The nozzle of a paste printer is only as well placed as the syringe that carries it. Design the seat at the foot of the syringe's sleeve.

Datum: the syringe's axis, y to the rear; z = 0 at the barrel's shoulder.

- Barrel: 32 mm in diameter, shoulder flat. Below it a Luer lock collar, 10 mm in diameter and 10 mm long, which should be centred to 0.1 mm.
- Sleeve: 32.3 mm bore. Two M3 screws come in radially at z = -6, 32 degrees to either side of the front.
- Two fixed pins, 7 mm in diameter, point inwards along x at y = 5, z = -6, and end 9 mm from the axis. Seat and sleeve rest on them, and are drawn off forwards by hand.
- Thrust: 500 N when the nozzle is blocked.
- Fixed parts beside it reach down to z = -22; it should stay above that.
- Washed with the sleeve after every use.
- Two a printer, so 240 a year.

Centring decides the process: the bore for the collar and the outside that fits the sleeve must be concentric, so the seat is turned from bar. The bore is 10.1 mm for the 10 mm collar, the outside 32.2 mm for the 32.3 mm sleeve. At 14 mm long it encloses the whole collar.

Two rebates rest on the pins. Their ceilings are at z = -2.5, the top of the pins, and their front walls at y = 1.5 stop against them. They are open to the rear and downwards, so the seat slides off forwards without tools.

That leaves ledges 2.5 mm thick over the pins. At 500 N each takes 250 N, 3.5 mm from the solid front half: about 90 MPa in bending, a third of what 6061-T6 stands. I choose it because it machines cleanly and, anodised, bears washing with mild detergent.

Two blind M3 threads, 6.5 mm deep, hold it in the sleeve. The turned edges have 0.5 mm chamfers.

CAD program (CadQuery, mm):

```python
"""Syringe seat. The barrel's shoulder bears on it, and its bore centres the Luer lock collar (ISO 80369-7). It rests on the two pins with rebates that are open to the rear.

Here z = 0 is the seat's lower end, 14 below the barrel's shoulder."""

import math
import cadquery as cq

SIDES = (-1, 1)
PITCH = {2.5: 0.45, 3: 0.5, 4: 0.7, 5: 0.8, 6: 1, 8: 1.25}
TURNED_EDGE = 0.5
SLEEVE_BORE = 32.3
SEAT_L = 14
SEAT_BORE = 10.1
PIVOT_Z = 8
PIVOT_BEHIND = 5
SLEEVE_SCREW_ANGLE = 32
PIVOT_D = 7
REBATE_X = 6.8
REBATE_R = 2.2


def tapped(m, at, along, thread, blind=False):
    """Tapped holes; a blind one is drilled three pitches deeper than its thread."""
    mouth = cq.Workplane(cq.Plane(origin=at, normal=along))
    drilled = mouth.circle(round(m - PITCH[m], 2) / 2).extrude(thread + blind * 3 * PITCH[m])
    return drilled.union(mouth.circle(m / 2).extrude(thread, combine=False))


def round_holes(angles, radius):
    """Points on a round skin, and the way in; angles count from the front."""
    ways = [(round(math.sin(math.radians(a)), 6), round(-math.cos(math.radians(a)), 6)) for a in angles]
    return [((radius * x, radius * y, PIVOT_Z), (-x, -y, 0)) for x, y in ways]


SEAT_D = SLEEVE_BORE - 0.1
SLEEVE_ANGLES = (-SLEEVE_SCREW_ANGLE, SLEEVE_SCREW_ANGLE)
REBATE_Y, REBATE_Z = PIVOT_BEHIND - PIVOT_D / 2, PIVOT_Z + PIVOT_D / 2

seat = (
    cq.Workplane("XY")
    .circle(SEAT_D / 2)
    .circle(SEAT_BORE / 2)
    .extrude(SEAT_L)
    .edges("%CIRCLE")
    .chamfer(TURNED_EDGE)
)

for side in SIDES:
    rebate = (
        cq.Workplane("XZ", origin=(0, REBATE_Y, 0))
        .center(side * (REBATE_X + SEAT_D) / 2, (REBATE_Z - SEAT_L) / 2)
        .rect(SEAT_D - REBATE_X, REBATE_Z + SEAT_L)
        .extrude(-SEAT_D / 2)
        .edges("|Y")
        .fillet(REBATE_R)
    )
    seat = seat.cut(rebate)

for at, way in round_holes(SLEEVE_ANGLES, SEAT_D / 2):
    seat = seat.cut(tapped(3, at, way, 6.5, blind=True))

result = seat
```
